Halfway up our chest, a cross-piece ties the two sides together so that the drawer slides keep their 12.7 to 13.5 mm gap. It also closes the view through the 6 mm slot between the second and third drawer fronts.

Heights are from the slot's middle, depths from the front edges of the sides. The sides are 730 mm apart. Each has a furniture-cam bolt, reaching 34 mm inwards, at height +6 and depth 28, and an 8 mm dowel standing out 19 mm at height −10 and depth 25. The drawer fronts end at depth 15. The box below reaches up to −23.5 and the box above comes down to +21; both slide past.

The owner fits it with a screwdriver. No fitting may show from the front. 2,000 a year, indoor use.

A slim piece with fittings in its ends calls for solid wood: beech, planed to 36 × 18 mm, sawn to 730 mm, bored and painted to match the case.

Its front face stands at depth 16, 1 mm behind the drawer fronts. The 36 mm height covers the slot with 15 mm to spare above and below, and clears the passing boxes by 5.5 mm below and 3 mm above.

Each end has a 7 mm hole for the bolt and a dowel hole 21 mm deep. The bolt pulls the joint tight, and the dowel 16 mm below it stops the rail from turning. The cam sits in a 15 mm bore, 9.5 mm deep, in the rear face, out of sight from the front. The two ends are mirror images.

The model, in FreeCAD:

```python
"""Rail. y is the height; z = 0 is the rear face, at depth 34, and z runs rearwards."""

import FreeCAD as App
import Part
from FreeCAD import Vector

OPENING_W = 730
RAIL_W = 36
RAIL_T = 18
RAIL_BOLT, RAIL_DOWEL = 6, -10  # from the rail's middle line
CAM_D, CAM_DEPTH, CAM_AXIS, CAM_EDGE = 15, 9.5, 6, 34  # 15 mm cam, 34 from the edge
BOLT_HOLE = 7
DOWEL_D = 8
DOWEL_DEPTH = 21


def end_bore(s, y, z, d, depth):
    """A hole's body, from the rail's end on side s inward."""
    start = Vector(s * OPENING_W / 2, y, z)
    axis = Vector(-s, 0, 0)
    # the seam is turned to the side, clear of the cam hole's floor
    return Part.makeCylinder(d / 2, depth, start, axis).rotated(start, axis, 90)


rail = Part.makeBox(
    OPENING_W, RAIL_W, RAIL_T, Vector(-OPENING_W / 2, -RAIL_W / 2, -RAIL_T)
)
for s in (-1, 1):
    cam_pos = Vector(s * (OPENING_W / 2 - CAM_EDGE), RAIL_BOLT, -CAM_DEPTH)
    rail = rail.cut(Part.makeCylinder(CAM_D / 2, CAM_DEPTH, cam_pos))
for s in (-1, 1):
    rail = rail.cut(end_bore(s, RAIL_BOLT, -CAM_AXIS, BOLT_HOLE, CAM_EDGE))
    rail = rail.cut(end_bore(s, RAIL_DOWEL, -RAIL_T / 2, DOWEL_D, DOWEL_DEPTH))

result = rail
Part.show(result)
```
